In a vacuum concentrator, this spindle carries the rotor at 2,000 rpm. Heights are in mm from the underside of the lower bearing.

- Two 6002 bearings, bore 15, inner rings 20.4 outside: heights 0 to 9 and 20 to 29.
- Magnet carrier, bore 8: from −15 to −4, with an M4 set screw at −7.5 and a recess 18 across and 2.5 deep in its lower end. It pulls down with about 80 N and passes at most 1 N m.
- Fixed wall at −16.
- Rotor hub: its bore narrows upwards at 20° to the axis, from 14.6 at height 34.5 to 11, then runs straight to its top at 49. Users lift it off by hand and put it back at any angle.
- Hand nut, M10, 14 high, on the hub, tightened to 3 N m at most.

It works at 80 °C in water and ethanol vapour. 300 a year.

Rotor, bearings and magnet carrier must all run true on one shaft. I turn it from stainless 316, which resists the vapour, and grind the bearing seats to 15.005 mm for a light press fit.

A collar between the bearings, 19 mm across, touches only the inner rings. It passes the magnets' 80 N to the lower bearing.

The 20° cone centres the hub at any angle. Its slope, tan 20° = 0.36, is above the friction of metal on metal, about 0.2, so the hub does not jam. A 10.96 mm pilot guides the hub on.

The thread has a relief of 7.8 mm. At 3 N m the nut pulls with about 3 / (0.2 × 0.01) = 1,500 N, or 31 MPa there.

The lower end is 7.98 mm, with a flat for the set screw and a circlip groove that holds the carrier up. At the flat, taken as 7.2 mm round, 1 N m gives 16 × 1,000 / (π × 7.2³) = 14 MPa. The shaft stops 1.5 mm above the wall.

CAD program (OpenSCAD, mm):

```openscad
// Spindle. The underside of the lower bearing is at z = 93, so heights here are 93 more than in the brief.

$fn = 96;

PAD_Z = 77;
SET_SCREW_Z = 7.5;
AIR_GAP = 1;
CLIP_RECESS = [18, 2.5];
BEARING_Z = [93, 113];
BEARING_W = 9;
JOURNAL_R = 15.005 / 2;
SPINDLE_GROOVE = [7.6, 0.9];
SEAT_Z = 127.5;
HUB_TOP = 142;
SEAT_R = 7.3;
SEAT_ANGLE = 20;
PILOT_R = 5.5;
eps = 0.01;

// A point of the cone that centres and drives the rotor.
function on_seat(r) = [r, SEAT_Z + (SEAT_R - r) / tan(SEAT_ANGLE)];

CARRIER_CLIP_Z = PAD_Z + AIR_GAP + CLIP_RECESS[1];
SPINDLE = [
    [4, 155], [5, 154],
    [5, HUB_TOP + 1], [3.9, HUB_TOP + 1], [3.9, HUB_TOP - 2], [5, HUB_TOP - 2],
    [PILOT_R - 0.02, HUB_TOP - 3], on_seat(PILOT_R - 0.02), on_seat(JOURNAL_R),
    [JOURNAL_R, BEARING_Z[1]], [9.5, BEARING_Z[1]],
    [9.5, BEARING_Z[0] + BEARING_W], [JOURNAL_R, BEARING_Z[0] + BEARING_W],
    [JOURNAL_R, 90], [7, 89], [3.99, 89], [3.99, 79], [3.5, 78.5]
];

// A solid of revolution; the profile is closed along the axis.
module turned(profile) {
    rotate_extrude()
        polygon(concat(
            [[0, profile[0][1]]],
            profile,
            [[0, profile[len(profile) - 1][1]]]
        ));
}

module sleeve(outer, bore, length) {
    difference() {
        cylinder(d = outer, h = length);
        translate([0, 0, -eps])
            cylinder(d = bore, h = length + 2 * eps);
    }
}

difference() {
    turned(SPINDLE);

    // flat for the set screw
    translate([5.2, 0, PAD_Z + AIR_GAP + SET_SCREW_Z])
        cube([4, 10, 5], center = true);

    translate([0, 0, CARRIER_CLIP_Z - SPINDLE_GROOVE[1]])
        sleeve(9, SPINDLE_GROOVE[0], SPINDLE_GROOVE[1]);
}
```
